We need a fairing that closes the stern of a flooded underwater vehicle, one a year. It smooths the flow at up to 1.4 m/s and keeps weed and lines out of the frame.

- Datum: the axis of a vertical thruster duct, 125 mm outside, at mid-height of the body. The duct's ends must stay open above and below.
- The body cover ends 10 mm forward of this axis. It is 168.3 mm wide, with a round crown whose centre lies 110 mm above mid-height. The lower end of the body should match.
- A post stands on each side of the duct, 210 mm tall and 12 mm deep fore and aft. Its outer face is 82.5 mm from the centreline, with M4 threads on the duct's axis line at heights 0 and ±63 mm.
- It goes on from astern, after everything else.
- The hollow tip will hold poured foam for buoyancy. Water fills the rest, so there is no pressure load, only knocks.

A double-curved shell for one vehicle would need a pattern if it were laminated. Printing it in nylon powder needs none, and lets the mounting pads and the duct's opening be built in. It is painted afterwards.

The open edge meets the cover 10 mm ahead of the duct's axis. There it is 172 mm wide, slightly proud of the cover. The shell is about 337 mm tall, as the duct's opening cuts off both its crowns, and 117 mm long, with full, blunt waterlines that leave room for foam behind the duct. The wall is 3 mm.

A trough with a radius of 62.9 mm runs through the full height, 0.4 mm clear of the duct. It is open forward, so the fairing slides straight on from astern, and the duct's ends stay free. Inside, each flank is thickened to a flat pad that lies on the post at 82.5 mm. Three M4 screws a side go through it. Their heads sit on small flats, 2.7 mm above the post, instead of on the curved skin.

The part in CadQuery (millimetres):

```python
"""Tail. The origin is the middle of the open edge, at mid-height; aft is -y, and the duct's axis stands at y = -10."""

import math
import cadquery as cq

HULL_UP = 110  # each hull's axis lies this far from the middle
STERN_DUCT_Y = 848
POST_W = 20
POST_T = 12
POST_H = 210
FAIRING_SCREW_Z = 63
FAIRING_R = 86
FAIRING_WALL = 3
TAIL_Y = 838
TAIL_ROWS = ((0, 117), (22, 117), (44, 117), (66, 117), (88, 117), (110, 116), (128, 112), (145, 102), (160, 85), (173, 61), (183, 39), (190, 21))
TAIL_FULLNESS = (2, 2.2)
DUCT_D = 125
DUCT_PLAY = 0.4
CLEARANCE = {3: 3.4, 4: 4.5, 5: 5.5, 6: 6.6, 8: 9}


def waterlines(rows, fullness, wall=0.0, tip=0.0):
    """Level sections of a fairing that points to -y from its open edge at y = 0. With a wall: those of the room inside."""
    r, wires = FAIRING_R - wall, []
    for height, length in [(-z, l) for z, l in rows[:0:-1]] + list(rows):
        rise = max(abs(height) - HULL_UP, 0) * r / FAIRING_R
        z, half = math.copysign(min(abs(height), HULL_UP) + rise, height), math.sqrt(r * r - rise * rise)
        side = [(half * (1 - s ** fullness[1]) ** (1 / fullness[0]), -s * (length - tip)) for s in (0, 0.15, 0.3, 0.45, 0.6, 0.73, 0.84, 0.92, 0.972)]
        points = [cq.Vector(x, y + bool(wall) * (y == 0), z) for x, y in side + [(0, tip - length)] + [(-x, y) for x, y in side[::-1]]]
        curve = cq.Edge.makeSpline(points, parameters=[0, 15, 30, 45, 60, 74, 87, 97, 104, 109, 114, 121, 131, 144, 158, 173, 188, 203, 218])
        wires.append(cq.Wire.assembleEdges([curve, cq.Edge.makeLine(points[-1], points[0])]))
    return wires


FAIRING_PAD_X, FAIRING_SEAT_X = DUCT_D / 2 + POST_W, FAIRING_R - 0.8

rows = TAIL_ROWS
fullness = TAIL_FULLNESS
tip_wall = FAIRING_WALL
duct_y = TAIL_Y - STERN_DUCT_Y

# The room inside leaves a pad for the post on each side
pads = (
    cq.Workplane("XY")
    .pushPoints([(s * (FAIRING_PAD_X + 2), duct_y / 2) for s in (1, -1)])
    .box(4, POST_T + 2 - duct_y + 6, POST_H + 2)
)
room = cq.Workplane(obj=cq.Solid.makeLoft(waterlines(rows, fullness, FAIRING_WALL, tip_wall))).cut(pads)

duct = (
    cq.Workplane("XY")
    .center(0, duct_y + DUCT_D / 2)
    .slot2D(2 * DUCT_D + 2 * DUCT_PLAY, DUCT_D + 2 * DUCT_PLAY, 90)
    .extrude(2 * HULL_UP, both=True)
)

shell = cq.Workplane(obj=cq.Solid.makeLoft(waterlines(rows, fullness))).cut(room).cut(duct)

# Screw holes, each with a flat seat for the head
screws = [(duct_y, k * FAIRING_SCREW_Z) for k in (1, 0, -1)]
for s in (1, -1):
    face = cq.Workplane("YZ", origin=(s * FAIRING_SEAT_X, 0, 0)).pushPoints(screws)
    shell = shell.cut(face.circle(4.2).extrude(s * 2, combine=False))
    shell = shell.cut(face.circle(CLEARANCE[4] / 2).extrude(-s * 4, combine=False))

result = shell
```
